Two end pieces of a robot's upper arm have to be joined in one line by a hollow member. Each has a spigot 100.9 mm across and 30 mm long, behind which stands a shoulder 111 mm across; the two shoulders are 241.1 mm apart. Two 5 mm pins, 10 mm long, are later pressed into each spigot from outside, on opposite sides, 15 mm from the shoulder; all four pins lie in one plane through the arm's axis. Their holes are made in another jig, so positions may differ by 0.2 mm. The joint is filled with epoxy, which wants a gap of 0.05 mm a side. An emergency stop bends the arm with up to 555 Nm, and the arm must stay stiff. Make 1,000 a year, for a workshop with coolant mist.

A straight round member between two spigots is a length of drawn tube. In 6061-T6, 108 mm outside with a 4 mm wall, it stays inside the 111 mm shoulders and needs no tool of its own.

The drawn bore of 100 mm is too small and not true enough for the bond, so each end is bored to 101 mm for 31 mm. That leaves the 0.05 mm gap and 1 mm beyond the spigot's tip. A 0.5 mm chamfer leads the spigot in.

The bored ends are the weakest: 555,000 / 29,100 = 19 MPa, and about 20 MPa across the pin holes. The bond sees about 555,000 / (π × 50.45² × 30) = 2.3 MPa in shear. Stiffness, not strength, keeps the diameter large.

The pin holes are 5.4 mm, so a 5 mm pin still passes when the jigs differ by 0.2 mm; epoxy fills the rest. The outside is painted against coolant.

The part in build123d (millimetres):

```python
"""Upper arm tube."""

from dataclasses import dataclass
from math import copysign, radians, tan
from build123d import *

UPPER_ARM = 636.1
PITCH = {2: 0.4, 3: 0.5, 4: 0.7, 5: 0.8, 6: 1, 8: 1, 10: 1.5, 12: 0.75, 20: 1.5, 23: 0.75, 33: 0.75, 43: 0.75}  # M8, M12 and over are fine threads
LEAD_IN = 0.5
EDGE_BREAK = 0.3
DRILL_POINT = 140


@dataclass(frozen=True)
class Size:
    """One size of joint module. Z is its axis, toward the cap; X points out of the side port."""

    name: str
    # outside
    radius: float
    belly: float  # where the barrel is widest
    cap_r: float
    cap_edge: float
    top: float
    skirt: float
    face: float
    port: float
    flange_r: float
    band_wall: float
    slide_ring: float  # its width, between flange and band
    blend: tuple  # length of the blend into the port: at its crown, at its flank
    seam_low: tuple  # heights of the rim's edges: at the back, the middle, the port
    seam_high: tuple
    link_band: tuple  # length and far radius of the band at a link's end
    post_r: float
    post_angles: tuple
    board_turn: float  # from a cap's post to the boards' post beside it
    # flanges
    flange_t: float
    bolt: tuple  # diameter, length, count
    bolt_r: float
    key: tuple  # DIN 6885 A, lying along the radius on the bolt circle: width, length
    pilot_r: float
    wall: float
    # strain-wave gear
    gear: str
    ratio: int
    torque: tuple  # lasting and peak: the lesser of what gear and motor give
    gear_r: float
    spline_r: float
    pitch_r: float
    outer_r: float
    inner_r: float
    gear_screw: tuple  # diameter, outer length, inner length
    ring: float
    brim: float
    plate: float
    seat: float
    gear_grams: tuple  # outer ring, circular spline, flexspline, wave generator
    # motor and shaft
    journal_r: float
    shaft_bore_r: float
    bearing: str
    bearing_r: float
    preload_washer: tuple  # width, strip, waves, free height
    circlip: tuple  # DIN 471: groove diameter, thickness
    tube_r: float
    stator_r: float
    rotor_r: float
    stator: tuple  # from, to
    motor: str
    motor_grams: tuple
    # brake and boards
    deck: float
    wave_washer: tuple  # strip, waves, free height
    brake_angle: float
    code_rings: tuple  # the motor's and the output's: sensor, pole pairs
    post_length: float
    notch_r: float  # where the boards' notch for the leads begins
    power_plug: tuple  # kind, poles
    motor_poles: int


LARGE = Size(
    name="Large", radius=76.5, belly=-15, cap_r=73, cap_edge=10, top=99, skirt=-79, face=-99, port=82, flange_r=74, band_wall=1.5, slide_ring=3,
    blend=(4.5, 26), seam_low=(19, 60, 82), seam_high=(43, 68, 86), link_band=(19, 70.6), post_r=64, post_angles=(45, 135, 225, 315), board_turn=-7,
    flange_t=11, bolt=(6, 20, 10), bolt_r=64, key=(4, 8), pilot_r=56.5, wall=4.5,
    gear="SHG-32-120", ratio=120, torque=(281, 375), gear_r=71, spline_r=55, pitch_r=41, outer_r=66, inner_r=50, gear_screw=(5, 50, 16),
    ring=-77, brim=-49, plate=-45.5, seat=-38.5, gear_grams=(1150, 1200, 190, 400),
    journal_r=22.5, shaft_bore_r=18, bearing="6809", bearing_r=29, preload_washer=(3.7, 0.6, 5, 2.3), circlip=(39.5, 1.75), tube_r=17, stator_r=57.5, rotor_r=34, stator=(-37, 2),
    motor="115 x 39, 48 V, 3.25 Nm 15 A, peak 20 A", motor_grams=(1050, 330),
    deck=8, wave_washer=(0.6, 4, 3.7), brake_angle=180, code_rings=(("iC-MU150", 64), ("iC-MU", 64)), post_length=80, notch_r=53.5, power_plug=("MF", 4), motor_poles=6)
MEDIUM = Size(
    name="Medium", radius=61, belly=-18, cap_r=58, cap_edge=9, top=78, skirt=-62, face=-81, port=66, flange_r=58, band_wall=1.5, slide_ring=3,
    blend=(3, 20), seam_low=(1, 36, 63), seam_high=(20, 46, 67), link_band=(19, 57.5), post_r=50, post_angles=(45, 135, 225, 315), board_turn=-9,
    flange_t=11, bolt=(5, 20, 8), bolt_r=50.5, key=(4, 8), pilot_r=44, wall=4,
    gear="SHG-25-100", ratio=100, torque=(140, 195), gear_r=55, spline_r=42.5, pitch_r=31.5, outer_r=51, inner_r=38.5, gear_screw=(4, 40, 16),
    ring=-61, brim=-38.5, plate=-35.5, seat=-30.5, gear_grams=(510, 520, 100, 180),
    journal_r=17.5, shaft_bore_r=14, bearing="6807", bearing_r=23.5, preload_washer=(3.2, 0.6, 4, 2.3), circlip=(30.3, 1.5), tube_r=13, stator_r=47, rotor_r=28, stator=(-30, -2),
    motor="94 x 28, 48 V, 2 Nm 14.5 A, peak 20 A", motor_grams=(570, 190),
    deck=3, wave_washer=(0.6, 3, 3.7), brake_angle=180, code_rings=(("iC-MU", 64), ("iC-MU200", 32)), post_length=65, notch_r=40, power_plug=("MF", 2), motor_poles=6)
UPPER_LINK = UPPER_ARM - LARGE.port - MEDIUM.port
FLARE_SKIN = ((68, 27), (63, 46), (59.5, 67), (56.7, 92), (55.5, 122))
SOCKET_SKIN = ((56.4, 65), (55.5, 125))
UPPER_TUBE = (108, 4)
UPPER_TUBE_LENGTH = UPPER_LINK - FLARE_SKIN[-1][1] - SOCKET_SKIN[-1][1]
SPIGOT_LENGTH = 30
SEAT_LENGTH = 31
TUBE_SEAT = 0.5
LINK_PIN = (5, 10)
POTTED_HOLE = 5.4  # round a link pin, in the tube


def turned(profile, mode=Mode.ADD, plane=Plane.XY):
    """Revolves a closed (radius, height) profile about the plane's normal."""
    outline = Wire.make_polygon([plane.from_local_coords((r, 0, z)) for r, z in profile])
    return revolve(Face(outline), Axis(plane.origin, plane.z_dir), mode=mode)


def annulus(r0, r1, z0, z1, mode=Mode.ADD, plane=Plane.XY):
    return turned([(r0, z0), (r1, z0), (r1, z1), (r0, z1)], mode, plane)


def break_edge(r, z, size=EDGE_BREAK):
    """Chamfers the round edge at that radius and height."""
    turned([(r - size, z), (r, z - size), (r + size, z), (r, z + size)], Mode.SUBTRACT)


@dataclass(frozen=True)
class Holes:
    """A pattern of holes, drilled into the plane against its normal."""

    plane: Plane
    points: list
    d: float
    depth: float
    kind: str = "drill"  # or tap, ream, counterbore

    @property
    def core(self):
        """Diameter and full depth of the drill."""
        if self.kind == "tap":
            return self.d - PITCH[self.d], self.depth + 1.5 * PITCH[self.d] + 0.05
        return (self.d - 0.2, self.depth + 0.6) if self.kind == "ream" else (self.d, self.depth)


def drill(*patterns):
    for holes in (holes for holes in patterns if holes.points):
        d, depth = holes.core
        point = 0 if holes.kind == "counterbore" else d / 2 / tan(radians(DRILL_POINT / 2))
        step = [(d / 2, -holes.depth), (d / 2, -depth)] if d < holes.d else []
        tool = turned([(0, 0.3), (holes.d / 2, 0.3), (holes.d / 2, -holes.depth), *step, (0, -depth - point)], Mode.PRIVATE)
        add([holes.plane.location * Pos(x, y) * tool for x, y in holes.points], mode=Mode.SUBTRACT)


def seat_r(tube):
    return tube[0] / 2 - tube[1] + TUBE_SEAT


def link_pin_holes(tube, *heights):
    """Two cross pins, pressed into each spigot alone, back up the bond."""
    return [Holes(Plane((0, side * tube[0] / 2, z), x_dir=(1, 0, 0), z_dir=(0, side, 0)), [(0, 0)], *LINK_PIN, "ream") for z in heights for side in (1, -1)]


def tube_pin_holes(tube, length):
    """They clear the pins by 0.2 all round, the most by which two jigs may differ; the bond's epoxy fills the gap."""
    return [Holes(hole.plane, hole.points, POTTED_HOLE, tube[1] + 2) for hole in link_pin_holes(tube, SPIGOT_LENGTH / 2, length - SPIGOT_LENGTH / 2)]


def bearing_seat(r, mouth, floor):
    return [(r + LEAD_IN, mouth), (r, mouth + copysign(LEAD_IN, floor - mouth)), (r, floor)]


tube = UPPER_TUBE
length = UPPER_TUBE_LENGTH

with BuildPart() as piece:
    annulus(tube[0] / 2 - tube[1], tube[0] / 2, 0, length)
    for mouth, floor in ((0, SEAT_LENGTH), (length, length - SEAT_LENGTH)):
        turned([(0, mouth), *bearing_seat(seat_r(tube), mouth, floor), (0, floor)], Mode.SUBTRACT)
        break_edge(tube[0] / 2, mouth)
    drill(*tube_pin_holes(tube, length))

result = piece.part
```
